The right-hand long member of a spraying drone's body joins two arm hinges on its outside to two cross members on its inside, whose faces stand 30 mm apart; 40,000 are needed a year. From its middle, with y forward and z up, the hinges' M6 screws pass through to the cross members at y = ±245 and ±293, z = ±20, with 8 mm locating pins between them at z = 0 and a wiring loom entering the inside at y = ±269 through a 26 mm grommet hole; these patterns are turned 2 degrees at the front and 3 at the rear. Leg sockets hang below on M5 screws at y = 259, 233, -229 and -255, a load cell stands on top at y = -40 and sends its cable down through an 8 mm hole 7 mm inboard of the beam's middle, a hose clip hangs below on an M4 screw at y = -120, light fittings need M4 threads near mid-height on both sides, and each hinge brings up to 460 N upward, 300 N m about y and 210 about x, amid pesticide.

The section is the same all along and needs thick metal only in certain bands, so I extrude it in 6063-T6, saw it to 602 mm, drill, tap and anodise it. It is a hollow box, 30 × 70 mm, with side walls of 2 mm.

Within 11.5 mm of mid-height the sides thicken to 4.5 mm, for the locating pins, which take the moment about x, and for M4 threads. A rib makes the top and bottom 7.5 mm thick along the middle, for the leg sockets' M5 threads and the M4 threads of the load cell and the hose clip.

The moment about y over 40 mm between screw rows is 300 / 0.04 = 7.5 kN, or 3.8 kN a screw. Screws tightened for that would bow the 2 mm walls. The outer wall therefore has 10.1 mm holes that let spacers through to bear on the inner wall, where the holes are only 6.6 mm. The length leaves about 7 mm beyond the axes of the last screws.

CAD program (CadQuery, mm):

```python
"""Side beam right."""

import math
import cadquery as cq

UP, DOWN, RIGHT, LEFT = (0, 0, 1), (0, 0, -1), (1, 0, 0), (-1, 0, 0)
BOTH = (1, -1)
ENDS = ("front", "rear")
FRAME_CENTRE, BEAM_TILT, PIVOT_SPAN = (0, 22, 553), 13, 550
BEAM_X, BEAM_W, BEAM_H, BEAM_L = 175, 30, 70, 602
BEAM_SIDE, BEAM_FLANGE, BEAM_RIB, TAPPED_WALL = 2, 3, 7.5, 4.5
SPACER_D = 10
HOSE_CLIP_Y = -120
CROSS_L = 2 * BEAM_X - BEAM_W
FRAME_DOWELS = (-30, 18)
DOWEL_D = 8
FRAME_BOLTS = [(y, z) for y in FRAME_DOWELS for z in (-20, 20)]
LOOM_HOLE = 26
LOOM_Y = -6
CELL_Y = -40
CELL_SCREW = 21
CELL_GLAND = (0, 7)
CELL_PORT = 8
GUIDE_TOP = 612
GUIDE_SCREWS = [(x, -25) for x in (-19, 19)]
PAWL_SCREWS = [(0, -20), (0, -31)]
CRADLE_STATION = {"front": 375, "rear": 318}
CRADLE_SCREW = 15
PIVOT_X = 224
HINGE_TILT = {"front": 15, "rear": 10}
ARM_SWEEP = {"front": 32.5, "rear": 37}
ARM_CANT = {"front": 9.5, "rear": 10}
ARM_FOLD = {"front": 124, "rear": 120}
ARM_START = (45, 25, 0)
FLANGE_X = BEAM_X + BEAM_W / 2 - PIVOT_X
LEG_SPLAY = 6
FOOT_X = 228
FOOT_D = 34
HOOP = [(-262, 572), (-440, 122), (-432, 0), (-300, 0), (-205, 80), (100, 80), (215, 0), (320, 0), (352, 108), (296, 440)]
BATTERY_Y = -124


def pos(x, y, z):
    return cq.Location(cq.Vector(x, y, z))


def turn(axis, angle):
    return cq.Location(cq.Vector(0, 0, 0), cq.Vector(*axis), angle)


def point(frame, x, y, z):
    return cq.Vector(*(frame * pos(x, y, z)).toTuple()[0])


def way(frame, direction):
    return point(frame, *direction) - point(frame, 0, 0, 0)


X_AXIS, Y_AXIS, Z_AXIS = (1, 0, 0), (0, 1, 0), (0, 0, 1)
FRAME = pos(*FRAME_CENTRE) * turn(X_AXIS, -BEAM_TILT)
OWN = (FRAME * pos(BEAM_X, 0, 0)).inverse  # from the machine's frame to the beam's


def bracket_frame(end):
    """The rear bracket is the front one's kind, fitted upside down."""
    sign, flip = (1, 0) if end == "front" else (-1, 180)
    pivot = point(FRAME, 0, sign * PIVOT_SPAN / 2, 0)
    return pos(*pivot.toTuple()) * turn(X_AXIS, flip - HINGE_TILT[end]) * pos(PIVOT_X, 0, 0)


def folded_tube_frame(end):
    hinge = bracket_frame(end) * turn(Z_AXIS, ARM_SWEEP[end] - ARM_FOLD[end])
    return hinge * pos(*ARM_START) * turn(Y_AXIS, -ARM_CANT[end])


def cradle_screws(end):
    """On the beam's outer face, in line with the folded tube."""
    tube = folded_tube_frame(end)
    seat, along = point(tube, CRADLE_STATION[end], 0, 0), way(tube, RIGHT)
    along = cq.Vector(0, along.y, along.z).normalized()
    across, normal = cq.Vector(0, -along.z, along.y), way(FRAME, UP)
    reach = across * ((seat - point(FRAME, 0, 0, 0)).dot(normal) / across.dot(normal))
    middle = cq.Vector(BEAM_X + BEAM_W / 2, seat.y, seat.z) - reach
    return [point(OWN, *(middle + along * (s * CRADLE_SCREW)).toTuple()) for s in BOTH]


def socket_screws(end):
    """Beside the point where a leg's axis meets the underside of the beam."""
    hoop = pos(FOOT_X, 0, FOOT_D / 2) * turn(Y_AXIS, -LEG_SPLAY)
    top, knee = (HOOP[-1], HOOP[-2]) if end == "front" else HOOP[:2]
    top, knee = (point(hoop, 0, y, z) for y, z in (top, knee))
    down, normal = (knee - top).normalized(), way(FRAME, UP)
    socket = top + down * ((point(FRAME, 0, 0, -BEAM_H / 2) - top).dot(normal) / down.dot(normal))
    y = point(OWN, *socket.toTuple()).y
    return [(0, y - math.copysign(step, y), -BEAM_H / 2) for step in (30, 56)]


def beam_holes():
    """The machined holes, each as (at, along, d, depth)."""
    holes = []
    for end in ENDS:
        bracket = OWN * bracket_frame(end)
        for y, z in FRAME_BOLTS:
            at = point(bracket, FLANGE_X, y, z)
            holes += [(at, LEFT, 6.6, BEAM_W), (at, LEFT, SPACER_D + 0.1, TAPPED_WALL)]
        holes += [(point(bracket, FLANGE_X, y, 0), LEFT, DOWEL_D, TAPPED_WALL + 0.5) for y in FRAME_DOWELS]
        holes += [(point(bracket, FLANGE_X - BEAM_W, LOOM_Y, 0), RIGHT, LOOM_HOLE, TAPPED_WALL + 0.5)]
        holes += [(at, UP, 5, BEAM_RIB + 1) for at in socket_screws(end)]
        holes += [(at, LEFT, 4, TAPPED_WALL + 0.1) for at in cradle_screws(end)]
    for x, y in GUIDE_SCREWS + PAWL_SCREWS:
        holes += [(point(OWN, CROSS_L / 2, BATTERY_Y - x, GUIDE_TOP + y), RIGHT, 4, TAPPED_WALL + 0.1)]
    holes += [((-CELL_GLAND[1], CELL_Y + CELL_GLAND[0], BEAM_H / 2), DOWN, CELL_PORT, BEAM_RIB + 1)]
    holes += [((0, HOSE_CLIP_Y, -BEAM_H / 2), UP, 4, BEAM_RIB + 1)]
    return holes + [((0, CELL_Y + s * CELL_SCREW, BEAM_H / 2), DOWN, 4, BEAM_RIB + 1) for s in BOTH]


# the hollow inside the beam
x, z, rib = BEAM_W / 2 - BEAM_SIDE, BEAM_H / 2 - BEAM_FLANGE, BEAM_H / 2 - BEAM_RIB
quarter = [(BEAM_W / 2 - TAPPED_WALL, 11.5), (x, 13), (x, z), (7.5, z), (5, rib)]
half = quarter + [(-a, b) for a, b in quarter[::-1]]
hollow = (
    cq.Workplane("XZ")
    .polyline(half + [(-a, -b) for a, b in half])
    .close()
    .extrude(BEAM_L / 2, both=True)
    .edges("|Y")
    .fillet(1)
)

beam = cq.Workplane("XY").box(BEAM_W, BEAM_L, BEAM_H).edges("|Y").fillet(2).cut(hollow)
for at, along, d, depth in beam_holes():
    beam = beam.cut(cq.Solid.makeCylinder(d / 2, depth, cq.Vector(at), cq.Vector(along)))

result = beam
```
